Spinning freely on a 1.2 mm journal of the slower output shaft, this gear takes a gearbox's second reduction and drives the third, at up to 1,530 rpm and 17 mN m in the worst stall. Measured forward from the plate behind it, an 11-tooth pinion (shift +0.4, 2.04 mm over tips) reaches to 1.2 mm, a 35-tooth wheel (shift −0.4, 5.48 over tips) runs from 1.2 to 2.0 on the opposite side, and the output gear's flat back is at 2.2. Both mates have module 0.15, 20° and centres 3.6 mm away; the ratios are 37:11 and 35:13. The yearly number is 200,000, and fine teeth can't be cut in-house.

The ratios ask for a wheel of 37 teeth and a pinion of 13. With 0.03 mm running clearance on the journal the bore is 1.23 mm, so the pinion, 2.35 mm over its tips, keeps about 0.2 mm of steel under its roots.

The pinion's load is 17/0.975 = 17.4 N on a 0.8 mm face: 17.4/(0.8 × 0.15) = 145 MPa, or roughly twice that at the root. Case-hardened steel takes it. Metal injection moulding gives the pinion and the 37-tooth wheel in one piece without a cutter.

The wheel is 0.6 mm wide, enough for its 6 N, and the pinion is 1.2 mm long to cover its mate. A shoulder 0.25 mm high keeps the wheel off the plate, and the gate's scar lies in a well in the wheel's back.

CAD program (build123d, mm):

```python
"""Second gear.

z = 0 is the wheel's back, 0.3 in front of the plate, and z runs forward. From and to in GEARS count from 3.9 behind the plate's front face.
"""

from math import acos, cos, degrees, pi, radians, sin, tan
from build123d import *

FINE_PRESS = 0.02
RUN = 0.03
EDGE = 0.1
MODULE = 0.15
PRESSURE_ANGLE = 20
BACKLASH = 0.015
PIN_D = 0.6
JOURNAL_D = 1.2
KNURL_D = 2
ROTOR_SHAFT_D = 1
GEARS = {  # bore, then each ring of teeth: count, profile shift, tip diameter, diameter at which the root's round begins, from, to
    "Motor pinion": (ROTOR_SHAFT_D - FINE_PRESS, (12, 0.5, 2.22, 1.66, 1, 2.3)),
    "First gear": (PIN_D + RUN, (35, -0.05, 5.6, 5.04, 1.1, 1.8), (11, 0.4, 2.04, 1.47, 1.8, 5.1)),
    "Second gear": (JOURNAL_D + RUN, (37, -0.4, 5.8, 5.25, 4.2, 4.8), (13, 0.4, 2.35, 1.8, 4.8, 6)),
    "Third gear": (PIN_D + RUN, (35, -0.4, 5.48, 4.94, 5.1, 5.9), (10, 0.45, 1.9, 1.37, 5.9, 8.15)),
    "Output gear": (KNURL_D, (38, -0.45, 5.92, 5.39, 6.1, 7.9)),
}
SHOULDER_W, SHOULDER_H = 0.55, 0.25  # keeps the first two gears' faces off the plates
WELL_D, WELL_DEPTH, WELL_AT = 0.8, 0.15, 1.75  # a well in each wheel's back sinks the gate's scar
FOOT = (Align.CENTER, Align.CENTER, Align.MIN)
HEAD = (Align.CENTER, Align.CENTER, Align.MAX)


def polar(r, angle):
    return r * cos(radians(angle)), r * sin(radians(angle))


def gear_outline(teeth, shift, tip_d, foot_d):
    """Involute teeth with round roots, one of them on +x."""
    alpha = radians(PRESSURE_ANGLE)
    pitch_r, tip, foot = MODULE * teeth / 2, tip_d / 2, foot_d / 2
    base, thick = pitch_r * cos(alpha), MODULE * (pi / 2 + 2 * shift * tan(alpha)) - BACKLASH / 2

    def half_angle(r):
        roll = acos(min(base / r, 1))
        return degrees(thick / (2 * pitch_r) + tan(alpha) - alpha - tan(roll) + roll)

    with BuildSketch() as outline:
        with BuildLine():
            for k in range(teeth):
                middle = 360 * k / teeth
                up, down = ([polar(r, middle + side * half_angle(r)) for r in (foot, (foot + tip) / 2, tip)] for side in (-1, 1))
                ThreePointArc(up)
                ThreePointArc(up[-1], polar(tip, middle), down[-1])
                flank = ThreePointArc(down[::-1])
                TangentArc(down[0], polar(foot, middle + 360 / teeth - half_angle(foot)), tangent=flank % 1)
        make_face()
    return outline.sketch


def gear_at(name):
    return GEARS[name][1][-2]


name = "Second gear"
shoulder = True
well = True

bore, *rings = GEARS[name]
outlines = [gear_outline(*teeth) for *teeth, _, _ in rings]
with BuildPart() as gear:
    for outline, (*_, start, end) in zip(outlines, rings):
        extrude(outline.moved(Pos(0, 0, start - gear_at(name))), end - start, dir=(0, 0, 1))
    if shoulder:
        Cylinder(bore / 2 + SHOULDER_W, SHOULDER_H, align=HEAD)
    Hole(bore / 2)
    ends = gear.faces().filter_by(Plane.XY).sort_by(Axis.Z)
    chamfer([end.inner_wires()[0].edge() for end in (ends[0], ends[-1])], EDGE)
    if well:
        with Locations((WELL_AT, 0, 0)):
            Cylinder(WELL_D / 2, WELL_DEPTH, align=FOOT, mode=Mode.SUBTRACT)

result = gear.part
```
